The outer rotor of a drone motor needs a body that joins a magnet ring, a shaft and a propeller. Take the propeller's seat as the datum. The ring has its own steel back, measures 86.74 mm outside and 81.8 mm inside, and lies from 8 to 29 mm below the seat, round a stator of 81 mm. The windings reach up to 5.5 mm below the seat, between 24.5 and 39 mm radius. A 10 mm shaft is pressed in from above, its 14 mm head on the seat, and a bearing washer bears 8 mm below the seat. Four M4 screws on a 24 mm circle hold the propeller, which pulls up with 147 N and takes up to 6 N m at 4,500 rpm at most. The pod leaves a radius of 46 mm and a floor 33 mm down. Air has to reach the windings. We build 18,000 a year.

The gap between magnets and stator is only 0.4 mm, so the ring's seat and the shaft's bore must run true to each other. That calls for turning. The ring brings its own steel, so the body can be light 6061.

The skirt is 89 mm outside and 1.1 mm thick round the ring, which is bonded in against a shoulder 8 mm below the seat. It clears the pod by 1.5 mm at the side and 2 mm at the floor.

A boss of 34 mm, 8 mm deep, gives the shaft its press length and the four M4 screws their thread. A 2.5 mm web joins boss and skirt and clears the windings by 1 mm.

Six curved vents, 10 mm wide, let air through and leave spokes about 9 mm wide. At 31 mm radius 6 N m makes 194 N, only 1.4 MPa of shear in the spokes. The web's real task is to hold the ring central.

CAD program (CadQuery, mm):

```python
"""Bell. Z points up, and the propeller's seat, the brief's datum, lies at Z = 47."""

import math
import cadquery as cq

MAGNET_D = 86.8
MAGNET_Z = 18
MAGNET_H = 21
SHAFT_D = 10
BELL_D, BELL_BOTTOM, BELL_TOP, BELL_WEB, BELL_BOSS_D, BELL_SEAT, BELL_RECESS_D, BELL_EDGE = 89, 16, 45, 2.5, 34, 47, 82, 1.5
VENT_R, VENT_W, VENT_ARC, VENT_ANGLES = 31, 10, 24, range(0, 360, 60)
PROP_SCREW_R = 12


def polar(r, angle, side=0):
    """The point r out along a heading, and side to the left of it."""
    a = math.radians(angle)
    return (r * math.cos(a) - side * math.sin(a), r * math.sin(a) + side * math.cos(a))


PROP_SCREWS = [polar(PROP_SCREW_R, 45 + 90 * k) for k in range(4)]


def turned(*profile):
    """Revolves (diameter, height) points about Z."""
    return (
        cq.Workplane("XZ")
        .polyline([(d / 2, z) for d, z in profile])
        .close()
        .revolve(360, (0, 0, 0), (0, 1, 0))
    )


BELL_CEILING = MAGNET_Z + MAGNET_H

bell = turned(
    (MAGNET_D + 0.6, BELL_BOTTOM),
    (BELL_D, BELL_BOTTOM),
    (BELL_D, BELL_TOP - BELL_EDGE),
    (BELL_D - 2 * BELL_EDGE, BELL_TOP),
    (BELL_BOSS_D, BELL_TOP),
    (BELL_BOSS_D, BELL_SEAT),
    (SHAFT_D, BELL_SEAT),
    (SHAFT_D, BELL_CEILING),
    (BELL_BOSS_D, BELL_CEILING),
    (BELL_BOSS_D, BELL_TOP - BELL_WEB),
    (BELL_RECESS_D, BELL_TOP - BELL_WEB),
    (BELL_RECESS_D, BELL_CEILING),
    (MAGNET_D, BELL_CEILING),
    (MAGNET_D, BELL_BOTTOM + 0.3),
)

vents = cq.Workplane("XY").workplane(offset=BELL_TOP)
inner, outer = VENT_R - VENT_W / 2, VENT_R + VENT_W / 2
for a in VENT_ANGLES:
    start, end = a - VENT_ARC / 2, a + VENT_ARC / 2
    vents = (
        vents.moveTo(*polar(outer, start))
        .threePointArc(polar(outer, a), polar(outer, end))
        .threePointArc(polar(VENT_R, end, VENT_W / 2), polar(inner, end))
        .threePointArc(polar(inner, a), polar(inner, start))
        .threePointArc(polar(VENT_R, start, -VENT_W / 2), polar(outer, start))
        .close()
    )
bell = bell.cut(vents.extrude(-BELL_WEB))

prop_screws = (
    cq.Workplane("XY")
    .workplane(offset=BELL_CEILING)
    .pushPoints(PROP_SCREWS)
    .circle(4 / 2)
    .extrude(BELL_SEAT - BELL_CEILING)
)
bell = bell.cut(prop_screws)

result = bell
```
